- Holds an encoder's reading head behind a motor brake, square to the shaft and close to a magnetic ring.
- Datum: the shaft's axis; 0° points to the reading head.
- Brake: 76 mm across. Its three M4 screws lie on a 66 mm circle at 60°, 180° and 300°, and pass through this part too.
- Magnetic ring: 20.4 mm across, on the shaft just outside this part.
- Reading head: 25 x 35 x 10 mm, 32 g. Its face stands 10.7 mm from the axis. Two M3 x 12 screws at 27.7 mm out and ±14 mm across reach 5 mm beyond its foot.
- The housing's floor lies 43 mm from the axis.
- Dry, inside a sealed housing; only vibration loads it.
- 480 a year.

The load is a 32 g head, so thread length sets the thickness. In 6 mm of aluminium plate the M3 screws get their 5 mm of thread, and their tips stay 1 mm short of the brake.

The plate is laser-cut, and the two M3 holes are then drilled and tapped. It is 80 mm across: the head's far corners reach 39.8 mm from the axis, so the plate backs the head out to its corners, and 3 mm remain to the floor.

The 23 mm bore passes the 20.4 mm ring with 1.3 mm all round. Plate and head can therefore come off over the ring together, without disturbing its place on the shaft. Three 4.5 mm holes let the brake's own screws hold the plate.

The model, in CadQuery:

```python
"""Encoder plate."""

import math
import cadquery as cq


def sin(degrees):
    return math.sin(math.radians(degrees))


def cos(degrees):
    return math.cos(math.radians(degrees))


SIDES = (1, -1)
CLEAR = {3: 3.4, 4: 4.5, 5: 5.5, 6: 6.6, 8: 9}  # clearance holes, ISO 273
BRAKE_D = 76
BRAKE_PCD = 66
ENCODER_PLATE_T = 6
ENCODER_TURN = 30
ENCODER_D = 20.4
ENCODER_GAP = 0.5
READER_SCREWS = [(ENCODER_D / 2 + ENCODER_GAP + 17, s * 14) for s in SIDES]


def ring(pcd, count, start=0):
    return [(pcd / 2 * cos(start + 360 * k / count), pcd / 2 * sin(start + 360 * k / count)) for k in range(count)]


plate = (
    cq.Workplane("XY")
    .circle(BRAKE_D / 2 + 2)
    .circle(ENCODER_D / 2 + 1.3)
    .pushPoints(ring(BRAKE_PCD, 3, 90 - ENCODER_TURN))
    .circle(CLEAR[4] / 2)
    .extrude(ENCODER_PLATE_T)
    .cut(cq.Workplane("XY").pushPoints(READER_SCREWS).circle(3 / 2).extrude(ENCODER_PLATE_T))  # M3
)

result = plate
```
